Each side of a small four-wheeled crawler has one motor, at the rear. A straight row of gears in a greased pocket takes the drive to the front wheel, and this is the intermediate gear, used five times in each row.

Requirements:
- Mesh on two opposite sides with gears of module 1, 26 teeth and 20 degrees pressure angle, at centres of 26 mm.
- Run on a ball bearing 6 x 15 x 5 mm, of play class C3, whose inner ring sits on a fixed stud, midway in the pocket's depth.
- Fit a pocket 6 mm deep, with walls 14.75 mm from the row's centre line, and touch neither floor nor cover.
- Pass on 2.5 N m at peak, in both directions, at up to 80 rpm.
- 1,200 a year.

Centres of 26 mm with these mates give 26 teeth and a tip diameter of 28 mm, which clears the pocket's walls by 0.75 mm. The face is 5 mm wide, as wide as the bearing, and leaves 0.5 mm at each side.

2.5 N m at a pitch radius of 13 mm is 192 N on a tooth, or about 113 MPa at its root. That alone would allow a milder steel, but these teeth also reverse and wear for years, so I hob them in 42CrMo4 and harden to 48 HRC.

The gear is a plain ring with a straight bore, which suits 1,200 pieces a year. The bore is ground after hardening to 14.99 mm and grips the bearing's outer ring by 0.01 mm. That takes about 0.007 mm of the bearing's play, which class C3 can spare and the normal class may not. Over 4 mm of steel remains between the bore and the tooth roots.

CAD program (build123d, mm):

```python
"""Idler."""

from functools import cache
from math import acos, cos, degrees, pi, radians, sin, tan
from build123d import *

LEAD = 0.3  # lead-in of bores and shaft ends
BEARING_PRESS = 0.01
GEAR_M = 1
GEAR_Z = 26
GEAR_W = 5
IDLER_BEARING = (6, 15, 5)
BACKLASH = 0.06


def polar(radius, angle):
    return radius * cos(radians(angle)), radius * sin(radians(angle))


def tip(module, count):
    return module * (count + 2)


IDLER = 0, [(tip(GEAR_M, GEAR_Z), GEAR_W)]


def stepped(start, rounds, inside=False, lead=LEAD):
    """The (radius, z) corners of a row of diameters, with a lead-in on every edge that stands out."""
    way, points = -1 if inside else 1, []
    for k, (d, end) in enumerate(rounds):
        begin = rounds[k - 1][1] if k else start
        before, after = (way * (d - rounds[n][0]) / 2 if 0 <= n < len(rounds) else 1 for n in (k - 1, k + 1))
        first, last = (min(lead, step / 3, (end - begin) / 4) for step in (before, after))
        points += [(d / 2 - way * first, begin), (d / 2, begin + first)] if before > 0 else [(d / 2, begin)]
        points += [(d / 2, end - last), (d / 2 - way * last, end)] if after > 0 else [(d / 2, end)]
    return points


def through(outside, d):
    """A plain bore through the whole of a turned piece."""
    return outside[0], [(d, outside[1][-1][1])]


def half_section(points):
    with BuildSketch(Plane.XZ) as section:
        Polygon(*points, align=None)
    return section.sketch


def turned(outside, hollow=None):
    """The half section of a turned piece."""
    inner = stepped(*hollow, inside=True) if hollow else [(0, outside[0]), (0, outside[1][-1][1])]
    return half_section(stepped(*outside) + inner[::-1])


def housing_bore(bearing):
    return bearing[1] - BEARING_PRESS


def flank(module, count, backlash):
    """(radius, half angle of a tooth) from root to tip, 20 degree involute."""
    pitch = module * count / 2
    base, root = pitch * cos(radians(20)), pitch - 1.25 * module
    involute = lambda r: degrees(tan(acos(base / r)) - acos(base / r))
    half = lambda r: degrees((pi * module / 2 - backlash) / 2 / pitch) + involute(pitch) - involute(max(r, base))
    return [(r, half(r)) for r in (root, max(base, root + 0.25 * module), pitch, pitch + module)]


@cache
def teeth(module, count, backlash=BACKLASH):
    """A spur gear's outline, with a tooth on +x."""
    side = flank(module, count, backlash * module)
    up, down = ([polar(r, s * a) for r, a in side] for s in (-1, 1))
    with BuildLine() as tooth:
        Line(*up[:2])
        ThreePointArc(*up[1:])
        RadiusArc(up[3], down[3], -side[3][0])
        ThreePointArc(*down[:0:-1])
        Polyline(down[1], down[0], polar(side[0][0], 360 / count - side[0][1]))
    with BuildSketch() as gear:
        add(Face(Wire([edge.rotate(Axis.Z, 360 * k / count) for k in range(count) for edge in tooth.edges()])))
    return gear.sketch


def room_round(outline, low, high):
    """What is cut away round an outline, between two heights."""
    with BuildPart() as room:
        with BuildSketch(Plane.XY.offset(low)):
            Circle(outline.bounding_box().diagonal)
            add(outline, mode=Mode.SUBTRACT)
        extrude(amount=high - low)
    return room.part


outside = IDLER
hollow = through(IDLER, housing_bore(IDLER_BEARING))
module = GEAR_M
count = GEAR_Z
backlash = BACKLASH

start, rounds = outside
k = max(range(len(rounds)), key=lambda n: rounds[n][0])
oversize = [(d + 2 * LEAD * (n == k), end) for n, (d, end) in enumerate(rounds)]
with BuildPart() as gear:
    revolve(turned((start, oversize), hollow), Axis.Z)
    add(room_round(teeth(module, count, backlash), rounds[k - 1][1] if k else start, rounds[k][1]), mode=Mode.SUBTRACT)

result = gear.part
```
